A toy's gear train needs a wheel that drives the next stage and slips when forced. Levels are from the partition beside it.

- It turns on a fixed 1.5 steel pin, with 0.1 of float at the partition.
- It is driven by a springy carrier on the same pin, between levels 2.75 and 3.9. The carrier has four round noses, 1.4 in diameter, with tips at radius 5.15. They sit 22.5 degrees either side of one diameter.
- The noses must be pressed in by 0.25 to slip, alike both ways, at about 15 N mm.
- It drives a 10-tooth pinion at 9.25 centres: module 0.5, 20 degrees, shift +0.35, levels 1.5 to 3.8. The ratio is 2.7.
- A wheel on that pinion's shaft, radius 7.35, fills levels 0.3 to 1.5. Another overlaps from level 4.3 up.
- 200,000 a year.

The ratio gives 27 teeth, shifted by -0.35 to suit the pinion at 9.25 centres. They run from level 1.9 to 3.7, with 0.4 and 0.6 to the wheels on either side.

The clutch ring goes inside the rim, so it takes no extra length. It has 16 notches, a pitch of 22.5 degrees, and all four noses drop in together. The crests lie at radius 4.9, which presses each nose in by 0.25. With the roots at 5.23, the resting noses sit just free of the flanks, by about 0.01, so they aren't held pressed in and don't creep. The flanks are the same both ways, and so is the slip.

Under the ring is a web of 0.8. A 3.3 hub runs down to the partition and clears the neighbouring wheel by 0.25. The 1.6 bore guides over 2.3; with 0.1 of play on the pin, the wheel can tilt by up to 2.5 degrees. That is 0.3 at the tips of the teeth. This wheel and the nearer one can also float towards each other by 0.1 each, which uses up the 0.4 between them, so they can rub. The bore must come down to 1.55: the tilt is then 0.15 at the tips, and with both floats 0.35, less than the 0.4. Moulded acetal suits both the teeth and the clicking. The slip torque still needs testing.

The model, in CadQuery:

```python
"""Clutch wheel, about z. The partition's face is at z = -0.8, so the brief's levels are z + 0.8."""

import math
import cadquery as cq

LEAD = 0.3
WIRE_CLOSE_D = 1.6
VESTIGE_ROOM = 0.6

MODULE, SHIFT, BACKLASH = 0.5, 0.35, 0.1
MESHES = [(26, 10), (27, 10), (28, 8)]  # wheel and pinion: 24.6 to 1 in all; their grease is left out
PARTITION_X = (-1.9, -0.8)
END_FLOAT = 0.1  # at each end of every shaft
GEAR_FROM = PARTITION_X[1] + END_FLOAT
GEAR_PLANES = [(3.5, 5.2), (1.1, 3.1), (-0.5, 0.7)]  # faces of the three wheels, further apart than they can float
GEAR_HUB_D = 3.3
CLUTCH_R, CLUTCH_NOTCH_R, CLUTCH_NOTCHES, CLUTCH_WEB = 4.9, 5.23, 16, 0.8  # crests and roots of the ring
CLUTCH_FLOOR = GEAR_PLANES[1][0] + CLUTCH_WEB
CLUTCH_RIM_TOP = GEAR_PLANES[0][0] - VESTIGE_ROOM


def polar(r, a):
    return (r * math.cos(a), r * math.sin(a))


def gear(teeth, shift, addendum, start, end):
    """Involute teeth about z, one of them pointing along x."""
    pitch = MODULE * teeth / 2
    base, tip, root = pitch * math.cos(math.radians(20)), pitch + MODULE * (addendum + shift), pitch - MODULE * (1.35 - shift)
    involute = lambda r: math.tan(a := math.acos(min(base / r, 1))) - a
    thick = MODULE * (math.pi / 2 + 2 * shift * math.tan(math.radians(20))) - BACKLASH / 2
    half = lambda r: thick / (2 * pitch) + involute(pitch) - involute(r)
    low = max(base, root)
    middle = (low + tip) / 2
    outline = cq.Workplane("XY", origin=(0, 0, start)).moveTo(*polar(root, -half(low)))
    for k in range(teeth):
        mid = 2 * math.pi * k / teeth
        if k:
            outline = outline.lineTo(*polar(root, mid - half(low)))
        if low > root:
            outline = outline.lineTo(*polar(low, mid - half(low)))
        outline = (
            outline.threePointArc(polar(middle, mid - half(middle)), polar(tip, mid - half(tip)))
            .lineTo(*polar(tip, mid + half(tip)))
            .threePointArc(polar(middle, mid + half(middle)), polar(low, mid + half(low)))
        )
        if low > root:
            outline = outline.lineTo(*polar(root, mid + half(low)))
    return outline.close().extrude(end - start)


start, end = GEAR_PLANES[1]
ring = [polar(CLUTCH_R if k % 2 else CLUTCH_NOTCH_R, math.pi * k / CLUTCH_NOTCHES) for k in range(2 * CLUTCH_NOTCHES)]

hub = cq.Workplane("XY", origin=(0, 0, GEAR_FROM)).circle(GEAR_HUB_D / 2).extrude(start - GEAR_FROM)
wheel = gear(MESHES[1][0], -SHIFT, 1.05, start, CLUTCH_RIM_TOP).union(hub)

# Ring of shallow notches, whose flanks, at 24 degrees to the tangent at the root, lift the noses both ways
notches = cq.Workplane("XY", origin=(0, 0, CLUTCH_FLOOR)).polyline(ring).close().extrude(end - CLUTCH_FLOOR)
wheel = wheel.cut(notches)

# A hole for the wire, with a lead-in at its mouth
result = (
    wheel.copyWorkplane(cq.Workplane("XY", origin=(0, 0, CLUTCH_FLOOR)))
    .pushPoints([(0, 0)])
    .cskHole(WIRE_CLOSE_D, WIRE_CLOSE_D + 2 * LEAD, 90)
)
```
